The sensor of an indoor robot car stands on an upright just ahead of the lower deck, and a foot lying on that deck has to hold it; 3,000 feet are needed a year. In mm from the deck's front edge, the upright is 3 thick, centred 3.5 ahead, with two tabs 5 wide and 2.7 long at ±7.5 and an M3 screw between them from below; the deck has 3.4 holes 10 behind at ±11.2, where M3 × 6 screws come up through a washer and reach 3 above the deck, and a 7 mm post stands 9 behind on the centre line. A collision bends the upright backward and leaves about 550 N mm for the foot to carry.

A flat plate with slots does the job, so the foot is laser-cut from 3 mm acrylic, 24 × 32, with no tooling. The tab slots are 0.3 larger than the tabs each way, and a 3.4 hole between them passes the upright's screw.

Two M3 threads are tapped straight into the plate, so no nuts stand on the deck. The screws end flush with its top. A 13 wide notch, open at the rear, lets the plate reach past the post with 1 mm to spare in front.

The weakest section runs through the threads and the notch, where 13.2 mm of width is left: 550 / (13.2 × 3² / 6) = 28 MPa, under half of what acrylic bears for a moment. The plate ends 5 behind the screws, so each one is pulled with at least 550 / 5 / 2 = 55 N. The threads are only 3 long and need a pull test.

CAD program (FreeCAD, mm):

```python
"""Bracket foot. x runs rearward, with the deck's front edge at x = -120; the foot lies on the deck at z = 0."""

import FreeCAD as App
import Part
from FreeCAD import Vector

M3 = 3
M3_CLEAR = 3.4
TAB_PLAY = 0.3
ACRYLIC_T = 3
UPRIGHT_X = -122
UPRIGHT_W, UPRIGHT_TAB = 20, 5
FOOT_FRONT, FOOT_REAR, FOOT_W, FOOT_CORNER = -129, -105, 32, 2
FOOT_NOTCH_X, FOOT_NOTCH_W = -109, 13
FOOT_HOLE_X, FOOT_HOLE_Y = -110, 11.2  # tapped M3 for two black screws from below the deck
UPRIGHT_MID = UPRIGHT_X - ACRYLIC_T / 2
SIDES = (-1, 1)  # left, right


def pair(x, y):
    return [(x, s * y) for s in SIDES]


def foot_blank():
    blank = Part.makeBox(FOOT_REAR - FOOT_FRONT, FOOT_W, ACRYLIC_T, Vector(FOOT_FRONT, -FOOT_W / 2, 0))
    corners = [e for e in blank.Edges if e.BoundBox.ZLength > ACRYLIC_T / 2]
    return blank.makeFillet(FOOT_CORNER, corners)


def notch():
    r = FOOT_NOTCH_W / 2
    end = FOOT_REAR + 1
    arc = Part.Arc(Vector(FOOT_NOTCH_X, r, 0), Vector(FOOT_NOTCH_X - r, 0, 0), Vector(FOOT_NOTCH_X, -r, 0))
    sides = Part.makePolygon([
        Vector(FOOT_NOTCH_X, -r, 0),
        Vector(end, -r, 0),
        Vector(end, r, 0),
        Vector(FOOT_NOTCH_X, r, 0),
    ])
    return Part.Face(Part.Wire([arc.toShape()] + sides.Edges)).extrude(Vector(0, 0, ACRYLIC_T))


foot = foot_blank()
foot = foot.cut(notch())  # clears the 7 mm post

slot_l, slot_w = ACRYLIC_T + TAB_PLAY, UPRIGHT_TAB + TAB_PLAY
for x, y in pair(UPRIGHT_MID, (UPRIGHT_W - UPRIGHT_TAB) / 2):
    foot = foot.cut(Part.makeBox(slot_l, slot_w, ACRYLIC_T, Vector(x - slot_l / 2, y - slot_w / 2, 0)))
foot = foot.cut(Part.makeCylinder(M3_CLEAR / 2, ACRYLIC_T, Vector(UPRIGHT_MID, 0, 0)))

for x, y in pair(FOOT_HOLE_X, FOOT_HOLE_Y):
    foot = foot.cut(Part.makeCylinder(M3 / 2, ACRYLIC_T, Vector(x, y, 0)))

result = foot
Part.show(result)
```
